This cover closes the right side of a robot's forearm over moving motor leads, to IP40.

Measure from the forearm's centre line: x forward, with the wrist axis at x = 300, and z outward. The cast rim lies at z = 35. Its half height is 29.2 at x = 82, 38.8 at 100, 40.6 at 125, 40.1 at 160, 38.1 at 220 and 34.6 at 300, where it ends in a half round. Behind x = 80 stands a round collar, 83 high and 84 wide; the cover continues its skin. M3 threads: (120, ±36.5), (203, ±35), (282, ±31.8), (331, 0). The 1 mm gasket is squeezed to 0.8.

A cable tray under the cover, from x = 135 to 325 and 50 wide with round ends, reaches z = 48.5. Its leads run up to z = 46.4. It is open round (253, 0), and cut down to z = 46.4 for 11 mm round (253, ±20), where a name plate needs M3 threads.

At (253, 0) we want an 11 mm port in a 2.5 mm wall for a stock plug, whose 15.4 mm head must lie sunk. Outer limit z = 62; 400 a year.

The skin has to flow from a round collar into a flat-sided fork end, with seven screw points, a port and threads. Moulding gives all but the threads in one shot, so this is painted, injection-moulded ABS with a 2.4 mm wall.

The flat side lies at z = 53. Its inside, at 50.6, leaves 2.1 mm above the tray. Over the tray's rear end, at x = 135, the skin lies lower and leaves 1.2 mm. Toward the collar the section grows rounder, and at the wrist it ends in a half turn about the axis. A 0.4 mm gap at the collar keeps the two from touching.

The port is a recess 16 mm wide and 3.5 mm deep, so the plug's head stays below the face. M3 inserts sit in bosses at (253, ±20) that end at z = 46.8, just above the tray's cut-outs.

At each screw a 5.5 mm foot passes the gasket and rests on the casting. It limits the squeeze to 0.8 mm.

CAD program (FreeCAD, mm):

```python
"""Forearm cover."""

import math

import FreeCAD as App
import Part
from FreeCAD import Vector

FOREARM_LENGTH = 300
LEFT = Vector(0, 0, -1)
DRAFT = 1.5
LEAN = math.tan(math.radians(DRAFT))
CLEAR = {3: 3.4, 4: 4.5, 5: 5.5, 6: 6.6}
HEAD = {3: (5.5, 2.5), 4: (7, 3), 5: (8.5, 4), 6: (10, 5)}  # ISO 4762: head diameter, key
GASKET_GAP = 0.8  # squeezed as far as the covers' feet allow
COVER_WALL, COVER_SEAT, COVER_DRAFT = 2.4, 3.2, 3
INSERT_D = 4
INSERT_LENGTH = 4
FOREARM = [(69, -41, 41, 41, 39), (82, -41.5, 41.5, 42.5, 33), (100, -41.5, 41.5, 47, 21), (125, -41.5, 41.5, 51.5, 13), (160, -41, 41, 53, 11), (220, -39, 39, 53, 10), (FOREARM_LENGTH, -35.5, 35.5, 53, 10)]
FOREARM_COLLAR = 80
FOREARM_RIM = 35
FOREARM_SCREWS = [(x, side * y) for x, y in ((120, 36.5), (203, 35), (282, 31.8)) for side in (1, -1)] + [(FOREARM_LENGTH + 31, 0)]
PORT_X, PORT_D, PORT_DEPTH, PORT_INSERTS = 253, 16, 3.5, 20
PORT_HOLE, PORT_FLOOR = 11, 2.5  # under the port's plug


def outline(a, b, radius, z):
    """The taut line round two equal rounds: arcs, and the tangents between them."""
    a, b = Vector(a.x, a.y, z), Vector(b.x, b.y, z)
    along = (b - a).normalize() * radius
    aside = Vector(-along.y, along.x, 0)
    return Part.Wire([
        Part.Arc(a + aside, a - along, a - aside).toShape(),
        Part.LineSegment(a - aside, b - aside).toShape(),
        Part.Arc(b - aside, b + along, b + aside).toShape(),
        Part.LineSegment(b + aside, a + aside).toShape(),
    ])


def rod(d, z0, z1, at=(0, 0), taper=0.0):
    base, way, height = Vector(*at, z0), Vector(0, 0, math.copysign(1, z1 - z0)), abs(z1 - z0)
    if taper:
        return Part.makeCone(d / 2, d / 2 - height * math.tan(math.radians(taper)), height, base, way)
    return Part.makeCylinder(d / 2, height, base, way)


def even(rows, count):
    """Rows at even steps of x, on curves that pass through the given ones and never overshoot them."""
    rates = [[(v - u) / (b[0] - a[0]) for u, v in zip(a, b)] for a, b in zip(rows, rows[1:])]
    slopes = [rates[0], *([2 * p * q / (p + q) if p * q > 0 else 0 for p, q in zip(a, b)] for a, b in zip(rates, rates[1:])), rates[-1]]
    for i in range(count):
        x = rows[0][0] + (rows[-1][0] - rows[0][0]) * i / (count - 1)
        k = max(j for j in range(len(rows) - 1) if rows[j][0] <= x + 1e-9)
        h = rows[k + 1][0] - rows[k][0]
        t = (x - rows[k][0]) / h
        yield [(1 + 2 * t) * (1 - t) ** 2 * a + t * (1 - t) ** 2 * h * p + t * t * (3 - 2 * t) * b + t * t * (t - 1) * h * q
               for a, b, p, q in zip(rows[k], rows[k + 1], slopes[k], slopes[k + 1])]


def half_section(x, y0, y1, half, corner, inset=0.0):
    """The right half of a link's section: drafted flanks, round corners, a flat side."""
    y0, y1, half, r = y0 + inset, y1 - inset, half - inset, corner - inset
    c, s = math.cos(math.radians(DRAFT)), math.sin(math.radians(DRAFT))
    step = r / c + (half - r) * LEAN
    corners = [Vector(x, y, z) for y, z in ((y1, 0), (y1 - step + r * c, half - r + r * s), (y1 - step, half), (y0 + step, half), (y0 + step - r * c, half - r + r * s), (y0, 0))]
    a, b, top, end, e, f = corners
    middle = math.radians((90 + DRAFT) / 2)
    my, mz = r * math.cos(middle), half - r + r * math.sin(middle)
    return Part.Wire([
        Part.LineSegment(a, b).toShape(),
        Part.Arc(b, Vector(x, y1 - step + my, mz), top).toShape(),
        Part.LineSegment(top, end).toShape(),
        Part.Arc(end, Vector(x, y0 + step - my, mz), e).toShape(),
        Part.LineSegment(e, f).toShape(),
        Part.LineSegment(f, a).toShape(),
    ])


def lofted(rows, inset=0.0, count=14):
    """The right half of a smooth body through these rows."""
    return Part.makeLoft([half_section(*row, inset) for row in even(rows, count)], True, False, False, 8)


def forearm_half(inset=0.0):
    """The right half of the forearm with its cover: a loft, and a half turn of its last section round the wrist axis."""
    last = Part.Face(half_section(*FOREARM[-1], inset))
    last = last.common(Part.makeBox(2, 60, 80, Vector(FOREARM_LENGTH - 1, 0, -10))).Faces[0]
    return lofted(FOREARM, inset, 20).fuse(last.revolve(Vector(FOREARM_LENGTH, 0, 0), LEFT, 180))


def beyond(x, z):
    """The space above z and beyond x, its front leaning by the cover's draft."""
    lean = 24 * math.tan(math.radians(COVER_DRAFT))
    side = Part.makePolygon([Vector(x, -65, z), Vector(400, -65, z), Vector(400, -65, z + 24), Vector(x + lean, -65, z + 24), Vector(x, -65, z)])
    return Part.Face(side).extrude(Vector(0, 130, 0))


def dressed(outside, room, rim, top, screws, m, inserts, port):
    """Adds the screw pockets with the feet that their screws clamp, the insert bosses and the port."""
    base, pocket = rim + GASKET_GAP, HEAD[m][0] / 2 + 0.5
    edge = min(outside.Faces, key=lambda f: f.CenterOfMass.z).OuterWire
    starts = [Vector(*p, base) for p in screws]
    ends = [p + (edge.distToShape(Part.Vertex(p))[1][0][0] - p).normalize() * 14 for p in starts]

    def notches(radius, z):
        grown = radius + (top + 1 - z) * math.tan(math.radians(2))
        return [Part.makeLoft([outline(p, end, radius, z), outline(p, end, grown, top + 1)], True, True) for p, end in zip(starts, ends)]

    cavity = outside.cut(notches(pocket, base + COVER_SEAT))
    cavity = cavity.cut([rod(INSERT_D, top + 1, z - INSERT_LENGTH - 0.3, (x, y)) for x, y, z in inserts])
    cavity = cavity.cut(rod(PORT_D + 0.3, top + 1, top - PORT_DEPTH, port, 1))
    cavity = cavity.cut(rod(PORT_HOLE + 0.1, top - PORT_DEPTH, top - PORT_DEPTH - PORT_FLOOR, port, 1))

    core = room.cut(notches(pocket + 1.8, base - 2))
    core = core.cut([rod(8, top, z - INSERT_LENGTH - 1.9, (x, y), 2) for x, y, z in inserts])
    core = core.cut(rod(PORT_D + 4, top, top - PORT_DEPTH - PORT_FLOOR, port, 2))

    feet = [rod(HEAD[m][0], base, rim, p, COVER_DRAFT) for p in screws]
    holes = [rod(CLEAR[m], base - 1, base + COVER_SEAT, p) for p in screws]
    return cavity.fuse(feet).cut(core).cut(holes).removeSplitter()


INSERT_SUNK = 0.3
FOREARM_BOSSES = [(PORT_X, side * PORT_INSERTS, FOREARM[-1][3] - INSERT_SUNK) for side in (1, -1)]


def forearm_cover():
    back, base = FOREARM_COLLAR + 0.4, FOREARM_RIM + GASKET_GAP
    outside = forearm_half().common(beyond(back, base))
    room = forearm_half(COVER_WALL).common(beyond(back + COVER_WALL, base - 1))
    return dressed(outside, room, FOREARM_RIM, FOREARM[-1][3], FOREARM_SCREWS, 3, FOREARM_BOSSES, (PORT_X, 0))


result = forearm_cover()
Part.show(result)
```
